Two battery packs ride on top of a drone's spray tank. This part holds them there and is itself fixed to the tank.
- Packs: together 193 mm long, 128 mm wide and 4.2 kg. Staff change them by hand on every flight, without tools.
- Tank: a flat well, 156 mm wide and 128 mm long ahead of the middle, open behind. Four M6 inserts at (±112, ±50) from the middle have flanges that stand 1.5 mm proud.
- Screw heads there must not touch the packs.
- Straps: hook-and-loop, 25 mm wide and 1.2 mm thick.
- In a full-thrust climb with the tank empty the packs weigh 3.9 times as much. In hard braking they may push lengthwise with about their own weight, 42 N.
- Spray and wash water must run off.
- Mass counts.

Strapped packs need a flat floor and something to stop them lengthwise. One bent sheet gives both without a tool, so I laser cut 1.5 mm aluminium 5052-H32, which bends without cracking.

The floor is 244 x 148 mm and rests on the inserts' flanges. The 1.5 mm gap beneath lets the straps pass under it. Their slots, 30 x 4 mm, lie just outside the packs' width.

A tab at each end is bent up into a lip 70 mm wide and 15 mm high. The lips stand 200 mm apart; with a 3 mm foam pad on each, 194 mm is left for the packs. They also keep the packs about 10 mm from the screw heads. The full 42 N against one lip, 8.5 mm above the floor, gives 42 x 8.5 / 27 = 13 MPa at the bend.

Hands and packs pass the lips' upper corners on every flight, so I round these to 3 mm and have all cut edges deburred before bending. Square corners in 1.5 mm sheet, or burrs, can cut fingers, straps or a pack's skin.

Fourteen slots in the floor save mass and let water through. In the hardest climb the packs press on it with 42 x 3.9 = 164 N. They are far stiffer than the sheet, so they bear near its ends, 15.5 mm inside the screws. That gives 82 x 15.5 / 17 = 75 MPa in the 44 mm of width left where the straps' slots lie beside these, less than half the sheet's yield strength. The sheet stays bare, since 5052 resists wash water well.

The model, in build123d:

```python
"""Battery tray. Its two lips stop the packs, and keep them off the screws' heads."""

from build123d import *

M6_CLEAR = 6.6
THIN_SHEET = 1.52
BEND_R = 2
TRAY_L, TRAY_W, TRAY_BOLT, STRAP_X, STRAP_Y, STRAP_W = 244, 148, (112, 50), 55, 66, 25
STOP_X = 100
STOP_W = 70
STOP_H = 15
STOP_RELIEF = 4
STOP_ROUND = 3


def corners(x, y):
    return [(x, y), (-x, y), (-x, -y), (x, -y)]


def tray_plan(tab_end):
    """The tray's floor, with a tab at each end that reaches to tab_end."""
    with BuildSketch() as plan:
        RectangleRounded(TRAY_L, TRAY_W, 14)
        with PolarLocations(TRAY_L / 2, 2):
            Rectangle(TRAY_L - 2 * (STOP_X - STOP_RELIEF), STOP_W + 2 * STOP_RELIEF, mode=Mode.SUBTRACT)
        Rectangle(2 * tab_end, STOP_W)
        with Locations(*corners(*TRAY_BOLT)):
            Circle(M6_CLEAR / 2, mode=Mode.SUBTRACT)
        with Locations(*corners(STRAP_X, STRAP_Y)):
            SlotOverall(STRAP_W + 5, 4, mode=Mode.SUBTRACT)
        with GridLocations(25, 58, 7, 2):
            SlotOverall(48, 16, rotation=90, mode=Mode.SUBTRACT)
    return plan.sketch


t, root = THIN_SHEET, STOP_X - BEND_R
with BuildPart() as lip:
    with BuildSketch(Plane.XZ) as side:
        Polygon((root - 1, 0), (STOP_X + t, 0), (STOP_X + t, STOP_H), (STOP_X, STOP_H), (STOP_X, t), (root - 1, t), align=None)
        for corner, radius in (((STOP_X, t), BEND_R), ((STOP_X + t, 0), BEND_R + t)):
            fillet(side.vertices().sort_by_distance((*corner, 0))[0], radius)
    extrude(amount=STOP_W / 2, both=True)
    fillet(lip.edges().filter_by(Axis.X).group_by(Axis.Z)[-1], STOP_ROUND)  # hands and packs pass here; all cut edges are deburred too
with BuildPart() as tray:
    extrude(tray_plan(root), t)
    with PolarLocations(0, 2):
        add(lip.part)

result = tray.part
```
